- The lower end of a small spring strut that limits how far a track unit rocks on its axle. All distances are from the eye's axis, along the strut.
- Eye: swings on a bush, 5.95 mm across and 8.4 mm long.
- Rod: M4, on the strut's axis, ending 15 mm from the eye.
- Spring: 16 mm outside, 1.5 mm wire, seated 14.2 mm from the eye.
- The strut body's bronze gland has a 12 mm flange. At mid-stroke its face is 28.2 mm away, and this part must stop it after 6.3 mm of closing.
- Loads at the ends of the stroke: about 1.1 kN in push and 1.0 kN in pull.
- Wet snow and grit; 100 a year, two to a vehicle.

One piece has to be eye, spring seat, rod socket and end stop. All but the eye are round about one axis, so it is turned from 6061 bar, with only the eye's flats milled.

The stop fixes its length: the end face lies 28.2 - 6.3 = 21.9 mm from the eye. That nose is 12 mm across, as wide as the gland's flange, and centres the spring, which is 13 mm inside. A flange 16.5 mm across and 2 mm thick carries the coils.

The rod screws into an M4 thread, 8 mm deep, in the nose. Flats make the eye 8 mm wide, so the 8.4 mm bush can be clamped while the eye still swings. Beside the 6 mm reamed hole about 31 mm² is left, which carries the 1.0 kN pull at 32 MPa.

The part in build123d (millimetres):

```python
"""Strut end. z runs from the strut's other eye at mid-stroke: this part's eye lies at z = STRUT_L (66.2), and its nose points back toward the origin."""

from collections import namedtuple
from functools import cache
from math import atan2, cos, degrees, dist, hypot, radians, sin, sqrt, tan
from build123d import *

X, Y, Z = Vector(1, 0, 0), Vector(0, 1, 0), Vector(0, 0, 1)
CUT = Mode.SUBTRACT
LEFT, RIGHT = -1, 1
SIDES = {LEFT: "left", RIGHT: "right"}


def polar(r, angle, centre=(0, 0)):
    return centre[0] + r * cos(radians(angle)), centre[1] + r * sin(radians(angle))


def bearing_of(a, b):
    """The direction from a to b in their plane, in degrees."""
    return degrees(atan2(b[1] - a[1], b[0] - a[0]))


PITCH = {2.5: 0.45, 3: 0.5, 4: 0.7, 5: 0.8, 6: 1, 8: 1.25}  # ISO 261, coarse
LEAD_IN = 0.4
REAR_POST = (69, -23)
STRUT_TOP = (17, 18)
STRUT_SPRING = (15, 52)
ROCK = 15
STRUT_SHORT, STRUT_L, STRUT_LONG = (dist(STRUT_TOP, polar(hypot(*REAR_POST), bearing_of((0, 0), REAR_POST) - rock)) for rock in (-ROCK, 0, ROCK))


def spot(point, along=Z, across=None):
    """The place whose z axis runs from point along a direction."""
    return Location(Plane(Vector(point), x_dir=across, z_dir=along))


def at(place, *point):
    return (place * Pos(*point)).position


def way(place, direction):
    return at(place, *direction) - place.position


def outline(points, r=0):
    """A polygon whose corners are rounded by r, or by their own third number."""
    ends = []
    for a, p, b in zip(points[-1:] + points[:-1], points, points[1:] + points[:1]):
        radius, corner = p[2] if len(p) > 2 else r, Vector(*p[:2])
        back, on = (Vector(*a[:2]) - corner).normalized(), (Vector(*b[:2]) - corner).normalized()
        half = radians(back.get_angle(on)) / 2
        crown = corner + (back + on).normalized() * (radius / sin(half) - radius) if radius else None
        ends.append((corner + back * (radius / tan(half)), crown, corner + on * (radius / tan(half))))
    edges = []
    for (start, crown, end), following in zip(ends, ends[1:] + ends[:1]):
        if crown is not None:
            edges.append(Edge.make_three_point_arc(start, crown, end))
        if (following[0] - end).length > 1e-6:
            edges.append(Edge.make_line(end, following[0]))
    return Face(Wire(edges))


def rect(u0, u1, v0, v1, r=0):
    return outline([(u0, v0), (u1, v0), (u1, v1), (u0, v1)], r)


def slab(axis, shapes, start, end, mode=Mode.ADD, frame=Location()):
    """Extrudes outlines along x (drawn in y, z), y (drawn in x, z) or z (drawn in x, y)."""
    along, across, normal = dict(x=(X, Y, X), y=(Y, X, -Y), z=(Z, X, Z))[axis]
    with BuildSketch(Plane(at(frame, *(along * min(start, end))), x_dir=way(frame, across), z_dir=way(frame, normal))) as sketch:
        add(shapes)
    extrude(sketch.sketch, amount=abs(end - start), dir=way(frame, along), mode=mode)


def revolved(profile):
    """The solid of a closed profile of (diameter, z); a third number is the radius of the arc that leads to that point, negative if it runs clockwise."""
    edges = []
    for a, b in zip(profile[-1:] + profile[:-1], profile):
        p, q = (a[0] / 2, a[1]), (b[0] / 2, b[1])
        if len(b) > 2:
            rise = abs(b[2]) - sqrt(max(b[2] ** 2 - dist(p, q) ** 2 / 4, 0))
            crown = polar(rise, bearing_of(p, q) - (90 if b[2] > 0 else -90), ((p[0] + q[0]) / 2, (p[1] + q[1]) / 2))
            edges.append(Edge.make_three_point_arc(*((r, 0, z) for r, z in (p, crown, q))))
        elif dist(p, q) > 1e-9:
            edges.append(Edge.make_line((p[0], 0, p[1]), (q[0], 0, q[1])))
    return Solid.revolve(Face(Wire(edges)), 360, Axis.Z)


Turned = namedtuple("Turned", "outside inside", defaults=[()])  # both run from the lowest z to the highest


def steps(z, *stages, edge=LEAD_IN, bore=False):
    """The profile of stages (diameter, up to z), starting at z, with a chamfer on each edge that stands out."""
    points, out = [], -1 if bore else 1
    sizes = [None, *(d for d, _ in stages), None]
    for k, (d, end) in enumerate(stages):
        low, high = (edge if other is None or out * (d - other) > 2 * edge else 0 for other in (sizes[k], sizes[k + 2]))
        low, high = (c if d and end - z > 2.5 * edge else 0 for c in (low, high))
        points += [(d - 2 * out * low, z)] * bool(low) + [(d, z + low), (d, end - high)] + [(d - 2 * out * high, end)] * bool(high)
        z = end
    return points


def lathe(piece, place=Location(), mode=Mode.ADD):
    inside = list(piece.inside) or [(0, piece.outside[0][1]), (0, piece.outside[-1][1])]
    add(place * revolved(list(piece.outside) + inside[::-1]), mode=mode)


def hollow(points, along, profile):
    """Cuts a round hole, given as (diameter, depth), at each point."""
    cutter = revolved([(0, profile[0][1]), *profile, (0, profile[-1][1])])
    add([spot(p, along) * cutter for p in points], mode=CUT)


def drilled(points, along, d, depth):
    hollow(points, along, [(d, 0), (d, depth)])


def tapped(points, along, size, depth):
    """A blind thread, with the tap drill's run-out and point under it."""
    core, end = size - PITCH[size], depth + 2.5 * PITCH[size]
    hollow(points, along, [(size, 0), (size, depth), (core, depth), (core, end), (0, end + 0.3 * core)])


STRUT_EYE = 8
STRUT_MOUTH = 36
STRUT_FLANGE = 2
STRUT_FOOT = STRUT_MOUTH + STRUT_FLANGE + STRUT_L - STRUT_SHORT
STRUT_END = Turned([*steps(STRUT_FOOT, (12, STRUT_SPRING[1]), (16.5, STRUT_SPRING[1] + 2), (11, STRUT_L + 3))[:-2], (11, STRUT_L + 3), (7, STRUT_L + 5)])
STRUT_FLATS = 8  # reach this far from an eye


def strut_eye(z):
    slab("z", [rect(s * STRUT_EYE / 2, s * 8, -8, 8) for s in SIDES], z - STRUT_FLATS, z + STRUT_FLATS, CUT)
    drilled([(-STRUT_EYE, 0, z)], X, 6, 2 * STRUT_EYE)


@cache
def make_strut_end():
    with BuildPart() as part:
        lathe(STRUT_END)
        strut_eye(STRUT_L)
        tapped([(0, 0, STRUT_FOOT)], Z, 4, 8)
    return part.part


result = make_strut_end()
```
